A 2,700 kg machine stands on a concrete floor on 20 welded legs of 80 x 80 x 4 mm steel tube with 8 mm outer corners. Each leg is open at its lower end and needs something to stand on; the leg's length can be cut to suit. On an uneven floor three legs may carry everything, so allow 8.8 kN on one. The machine splits for transport, and at the split two legs stand side by side with their centres 80 mm apart. The frame is welded, then painted. 600 are needed a year.

A wider foot would spread the load better, but at the split the neighbouring leg touches this one. The plate is therefore exactly the tube's outline, 80 x 80 mm with 8 mm corners.

That is enough area: 8.8 kN over about 6,100 mm² is 1.4 MPa, which concrete carries easily. The plate is 10 mm S235, laser cut and welded round the tube's end, except on the side where two legs touch. The tube's walls stand on its edge, so the load goes almost straight down and the plate hardly bends.

A 17.5 mm hole in the middle lets welding gas out of the leg and lets liquid drain. The price of the flush outline is that the weld has no ledge to sit on and must be made on the edge of the joint. Its bead stands proud of the tube, and at the split 80 mm legs at 80 mm centres leave no gap for it: a bead there would hold the machine's two halves apart. Those plates are therefore welded on three sides only, and the bead stops short of the touching face. That is enough, as the machine's weight presses the tube on to the plate.

The model, in FreeCAD:

```python
"""Foot plate."""

import FreeCAD as App
import Part
from FreeCAD import Vector

RAIL = 80
RAIL_WALL = 4
FOOT_T = 10
DRAIN_D = 17.5

foot = Part.makeBox(RAIL, RAIL, FOOT_T, Vector(-RAIL / 2, -RAIL / 2, 0))
corners = [e for e in foot.Edges if abs(e.CenterOfMass.z - FOOT_T / 2) < 1e-6]
foot = foot.makeFillet(2 * RAIL_WALL, corners)
foot = foot.cut(Part.makeCylinder(DRAIN_D / 2, FOOT_T))

result = foot
Part.show(result)
```
